Datum: the axis of an 11.1 mm guide rod.
- Holds up a stack of cards by its short edges, and lets a suction head pull the lowest card out downwards.
- Rods stand 118 mm apart on a plate that slopes 25 degrees. Cards are 106 mm long, so they have 0.9 mm of play and lean on the lower rod.
- Under the three middle rods of the nine, the plate's web is 10.4 mm wide, with a card window on either side. The six outer rods have a window on one side only, its edge also 5.2 mm from the axis; there the tab's other end lies idle under the plate. The tab lies under the web, held by the rod's M5 screw, whose head is 9.5 mm across.
- Each card rests on two tabs, one at each end. A full stack weighs 1.15 kg, about 5 N at each of its ends.
- Suction cups come within 18 mm of the rod's axis.
- 540 a year.

The tab must be thin, so that the card leaves close under the plate, yet must not take a set under the stack. Spring-hard stainless 301, 0.3 mm thick and 10 mm wide, does both. With 5 N at its tip, 5 mm beyond the screw head, the bending stress is about 170 MPa, far below what this steel yields at.

The two ends differ because the cards lean. On the side that holds a card's lower edge the tab reaches 2.5 mm past the web, and 2.1 mm of it lies under the card. On the other side it holds an upper edge, which the play moves away from the rod, so it reaches 4.5 mm and keeps 3.3 mm under the card. The longer end stops 9.7 mm from the rod's axis, well short of the cups.

It is a flat laser-cut strip with one 5.5 mm hole and 1 mm corner radii.

The part in build123d (millimetres):

```python
"""Card tab."""

from build123d import *

CUT = Mode.SUBTRACT
SHIM = 0.3
CLEAR = {3: 3.4, 4: 4.5, 5: 5.5, 6: 6.6, 8: 9, 10: 11, 12: 13.5, 20: 20.5}
WEB = 10.4
TAB_REACH = (2.5, 4.5)  # under a card's lower and upper edge; the stack leans on the lower rods


def level(z):
    return Pos(0, 0, z)


def block(x, y, z, mode=Mode.ADD, r=0):
    """A box; each size is (from, to) or a width about 0. r rounds its upright edges."""
    (x0, x1), (y0, y1), (z0, z1) = (sorted(v) if isinstance(v, tuple) else (-v / 2, v / 2) for v in (x, y, z))
    with BuildSketch(Plane(((x0 + x1) / 2, (y0 + y1) / 2, z0))) as plan:
        RectangleRounded(x1 - x0, y1 - y0, r) if r else Rectangle(x1 - x0, y1 - y0)
    extrude(plan.sketch, z1 - z0, mode=mode)


def boss(face, d, length, spots=((0, 0),), mode=Mode.ADD):
    with BuildSketch(Plane(face)) as plan:
        with Locations(*spots):
            Circle(d / 2)
    extrude(plan.sketch, length, mode=mode)


def drill(face, d, depth, spots=((0, 0),)):
    boss(face, d, -depth, spots, CUT)


def plate(x, y, t, *holes, r=0):
    """A rectangular plate on z = 0 with through holes, each group given as (diameter, spots)."""
    with BuildPart() as part:
        block(x, y, (0, t), r=r)
        for d, spots in holes:
            drill(level(t), d, t, spots)
    return part.part


result = plate((-WEB / 2 - TAB_REACH[0], WEB / 2 + TAB_REACH[1]), 10, SHIM, (CLEAR[5], [(0, 0)]), r=1)
```
